Needed 60 times a year: the upright of a handling arm's turning head, standing on a 20 mm plate at 0 and carrying a 320 mm bolting flange whose underside is at 882 mm. It sees about 4.4 kNm of bending over most of its height and up to 9.2 kNm at the foot, and should not lean more than 2 mm per metre under load. A 15 mm rib is welded to it at 0° from 20 to 120 mm up, four 15 mm bracket plates, cut to an arc of 219.4 mm diameter, fit against it at 305 and 621 mm, and a 16 mm air hose rising inside must leave at −35°, 835 mm up, through a rubber grommet for a 25 mm hole.

Stiffness and a hollow middle for the hose both point to a tube. The bracket plates fix the outside at 219 mm, which leaves the wall to choose.

With 5 mm in S355, 9.2 kNm at the foot gives 52 MPa. The lean over 882 mm under 4.4 kNm is 4.4 × 10⁶ × 882 / (210,000 × 19.3 × 10⁶) = 0.96 mm per metre, under half of what is allowed.

The tube is sawn to 882 mm with square ends and drilled once, through one wall only, with the grommet's 25 mm hole. The hole sits 47 mm below the flange, far from the heavily loaded foot. Where the rib ends, 120 mm up, it presses on a thin wall; I leave the bore plain there, so that a stiffening ring can be welded inside.

The part in FreeCAD (millimetres):

```python
"""Head tube."""

import math
import FreeCAD as App
import Part
from FreeCAD import Vector

COLUMN_D = 219
COLUMN_WALL = 5
BIG_FLANGE_T = 20
SLEW_Z = 417
SLEW_DISC_T = 20
HEAD_SEAT_DEEP = 2
HEAD_PLATE_T = 20
FORK_Z = 1357
LINE_HOLE = 25
LINE_Z = 1290
LINE_TURN = -35
HEAD_Z = SLEW_Z + SLEW_DISC_T - HEAD_SEAT_DEEP + HEAD_PLATE_T  # top of the head plate
HEAD_TUBE_LONG = FORK_Z - BIG_FLANGE_T - HEAD_Z


def sleeve(d, bore, long):
    return Part.makeCylinder(d / 2, long).cut(Part.makeCylinder(bore / 2, long))


tube = sleeve(COLUMN_D, COLUMN_D - 2 * COLUMN_WALL, HEAD_TUBE_LONG)
turn = math.radians(LINE_TURN)
line_hole = Part.makeCylinder(LINE_HOLE / 2, COLUMN_D, Vector(0, 0, LINE_Z - HEAD_Z),
                              Vector(math.cos(turn), math.sin(turn), 0))
tube = tube.cut(line_hole)

result = tube
Part.show(result)
```
